- The lid of a machine's control console, welded on for good.
- It closes a folded shell of 2 mm steel sheet, 280 mm wide and 100 mm deep, whose two front corners are cut by 20 mm at 45°. The shell's bends have a 4 mm outside radius.
- Datum: the middle of the front edge; x to the right, y to the rear.
- A signal tower stands at x = −111, y = 60 mm. It has a base 50 mm across and a 22 mm threaded stem with a nut below. It is 160 mm tall, weighs about 250 g and gets knocked.
- Inside, a touch panel gives off about 8 W, and the warm air must get out at the top.
- Dry packing hall, no washing down.
- 60 a year.

A flat plate is enough, since the shell brings the folded sides. I cut it by laser from mild steel sheet, so that it welds to the shell, and powder coat the two together. Its outline follows the shell's, with corners rounded by the same 4 mm, so nothing stands proud at the seam.

The plate is 3 mm thick, stiffer than the shell, because a knock on a 160 mm tower levers on the small area round its stem. The stem gets a 22.3 mm hole.

Sixteen slots, 30 × 4 mm and 10 mm apart, let the heat out across the middle. The row ends 9 mm short of the tower's base, so the tower covers none of them. They open upward, which is acceptable only because the hall is dry.

CAD program (FreeCAD, mm):

```python
"""Console top."""

import FreeCAD as App
import Part
from FreeCAD import Vector

SHEET, BEND_R, CAP = 2, 2, 3
CONSOLE = (280, 100, 244)
CONSOLE_CUT = 20
PANEL_HOLE = 22.3
TOWER = (-111, 60)


def chamfered(w, d, cut):
    return [(-w / 2, d), (-w / 2, cut), (cut - w / 2, 0), (w / 2 - cut, 0), (w / 2, cut), (w / 2, d)]


def slot(x, y, length, width):
    r = width / 2
    h = length / 2 - r
    wire = Part.Wire([
        Part.LineSegment(Vector(x + r, y - h, 0), Vector(x + r, y + h, 0)).toShape(),
        Part.Arc(Vector(x + r, y + h, 0), Vector(x, y + h + r, 0), Vector(x - r, y + h, 0)).toShape(),
        Part.LineSegment(Vector(x - r, y + h, 0), Vector(x - r, y - h, 0)).toShape(),
        Part.Arc(Vector(x - r, y - h, 0), Vector(x, y - h - r, 0), Vector(x + r, y - h, 0)).toShape(),
    ])
    return Part.Face(wire).extrude(Vector(0, 0, CAP))


CONSOLE_OUTLINE = chamfered(*CONSOLE[:2], CONSOLE_CUT)

points = [Vector(x, y, 0) for x, y in CONSOLE_OUTLINE]
plate = Part.Face(Part.makePolygon(points + points[:1])).extrude(Vector(0, 0, CAP))
upright = [e for e in plate.Edges if abs(e.tangentAt(e.FirstParameter).z) > 0.99]
plate = plate.makeFillet(BEND_R + SHEET, upright)

slots = [slot(10 * (i - 7.5), 50, 30, 4) for i in range(16)]

panel_hole = Part.makeCylinder(PANEL_HOLE / 2, CAP, Vector(*TOWER, 0))

result = plate.cut(slots).cut(panel_hole)
Part.show(result)
```
